An air-driven bellows curls a finger of a therapy glove. This part closes the bellows at the fingertip and fixes it to a foot on the glove.

Datum: top of the cloth under the foot's middle; y toward the fingertip, z up.
- Bellows neck: soft PVC, 12 mm diameter, axis at z = 17, straight from y = -2.5 to its end at y = 2. Folds 21 mm across begin at y = -3.5.
- Foot: stops at y = ±3.6, 18 mm wide. The front one is 2.2 thick and 9.4 high, the rear one 5.4 high.
- Between the stops the foot is 13.2 wide at its base. A ledge on each side reaches x = ±7.5, its underside at z = 2.2. Above, it narrows to 13.2 at z = 9.4.
- Load: 25 N forward, 17 N back; air from -80 to +120 kPa, airtight.
- Removable for repair.
- The cloth ends at y = 9.
- 100,000 a year.

The cap has to seal, take thrust and come off again, so the neck is bonded into it and the foot is only clipped. ABS bonds well and is springy enough for the clips; it is injection moulded, parted across its middle with draft both ways.

The neck sits in a blind bore 6.5 mm deep, with 0.06 mm of play at the bottom and a flared mouth for the adhesive. The bore ends 1 mm beyond the neck.

An arch 18 mm wide carries the bore. Its two legs, 7 mm long along the finger, stand between the foot's stops, which take push and pull. Each leg is 1.4 mm thick and hooks 0.8 mm under the ledge. Slits lengthen its free part to about 8.8 mm, so clipping strains it by 1.5 x 1.4 x 0.8 / 8.8² = 2%. Square corners at the slits' ends would at least double that where each leg begins, to over 4%, and the ABS could crack there. So the slits are 1.1 mm wide and their end corners are rounded to 0.5 mm, over a third of the leg's thickness. That holds the rise to about 1.3 times and the strain under 3%, which ABS stands for the few times a cap is clipped. The rounds lie beyond the 8.8 mm, so the leg loses no free length to them.

Above the front stop the end wall reaches forward over it, which makes room for 1.8 mm of wall. A 1 mm dome and rounded edges face the fingertip.

The part in CadQuery (millimetres):

```python
"""Tip cap. A cup for the last neck, closed and domed toward the fingertip, where it reaches over its foot's end. The origin is on the bellows' axis, 17 above the cloth."""

import math
import cadquery as cq

MOUNT_LENGTH, MOUNT_WIDTH, AXIS_HEIGHT = 7, 18, 17
CAP_DOME = 1
MOUNT_R = 0.5
CAP_R = 1.2
NECK_D = 12
BOND_PLAY = 0.06
NECK_LENGTH = 5.5
NECK_LEAD_IN = 0.6
LEG_THICK, LEG_LENGTH, LEG_SLIT, CATCH, CATCH_Z, CLIP_PLAY = 1.4, 11.5, 1.1, 0.8, 2.2, 0.1
SLIT_R = 0.5  # at the corners of each slit's end, where clipping strains the leg most
FOOT_WALL = 1.2
END_TOP = 9.4
SOLE_LENGTH, LEG_X = MOUNT_LENGTH + 2 * (CLIP_PLAY + FOOT_WALL), MOUNT_WIDTH / 2 - LEG_THICK
WAIST_X = LEG_X - CATCH - 2 * CLIP_PLAY


def tan(angle):
    return math.tan(math.radians(angle))


def foot_room():
    """What is open under the mount: the room for its foot, and a slit beside each hooked leg. It has draft both ways from the middle."""
    hook, roof = WAIST_X + CLIP_PLAY, END_TOP + CLIP_PLAY / 2
    sections = []
    for y in (-MOUNT_LENGTH, 0, MOUNT_LENGTH):
        more = abs(y) * tan(0.6)
        leg, slit, catch = LEG_X + more, LEG_X - LEG_SLIT - more, CATCH_Z - CLIP_PLAY / 2 - more
        side = [(leg + CLIP_PLAY, 0), (hook + more, CATCH_Z - 0.6), (hook + more, catch), (leg, catch), (leg, LEG_LENGTH + more)]
        side += [(slit, z + more) for z in (LEG_LENGTH, roof)]
        outline = side + [(-x, z) for x, z in reversed(side)] + side[:1]
        section = cq.Sketch().polygon(outline).vertices(">Y").fillet(SLIT_R)
        sections.append(section.moved(cq.Location(cq.Vector(0, 0, -y))))
    return cq.Workplane("XZ", origin=(0, 0, -AXIS_HEIGHT)).placeSketch(*sections).loft(ruled=True)


def mount_body(front, front_r):
    """The arch and its legs, about the bellows' axis, drafted both ways from its middle."""
    sections = []
    for y in (-MOUNT_LENGTH / 2, 0, front):
        r, leg = MOUNT_WIDTH / 2 - abs(y) * tan(1), AXIS_HEIGHT - 2 * CLIP_PLAY - abs(y) * tan(0.6)
        section = (
            cq.Workplane("XZ", origin=(0, y, 0))
            .moveTo(-r, 0)
            .lineTo(-r, -leg)
            .lineTo(r, -leg)
            .lineTo(r, 0)
            .threePointArc((0, r), (-r, 0))
            .close()
        )
        sections.append(section.val())
    return (
        cq.Workplane(obj=cq.Solid.makeLoft(sections, True))
        .faces("<Y").edges("not <Z").fillet(MOUNT_R)
        .faces(">Y").edges("not <Z").fillet(front_r)
        .cut(foot_room())
    )


def seat(d, mouth, depth, lead_in, play=BOND_PLAY):
    """A drafted bore along Y with a lead-in, for a tube of that diameter."""
    r, draft = (d + play) / 2, depth * tan(0.6)
    return (
        cq.Workplane("XY")
        .polyline([(0, mouth), (r + lead_in, mouth), (r + draft, mouth + lead_in), (r, mouth + depth), (0, mouth + depth)])
        .close()
        .revolve(360, (0, 0, 0), (0, 1, 0))
    )


front, face, rim = SOLE_LENGTH / 2, MOUNT_LENGTH / 2, LEG_X - 0.4

end_room = (
    cq.Workplane("XY")
    .box(MOUNT_WIDTH, MOUNT_LENGTH, AXIS_HEIGHT, centered=(True, False, False))
    .translate((0, face, END_TOP + CLIP_PLAY - 2 * AXIS_HEIGHT))
)

dome = (
    cq.Workplane("XY")
    .moveTo(rim, front)
    .lineTo(0, front)
    .lineTo(0, front + CAP_DOME)
    .radiusArc((rim, front), (rim ** 2 + CAP_DOME ** 2) / (2 * CAP_DOME))
    .close()
    .revolve(360, (0, 0, 0), (0, 1, 0))
)

result = (
    mount_body(front, CAP_R)
    .cut(end_room)
    .union(dome)
    .cut(seat(NECK_D, -face, NECK_LENGTH + 1, NECK_LEAD_IN))
)
```
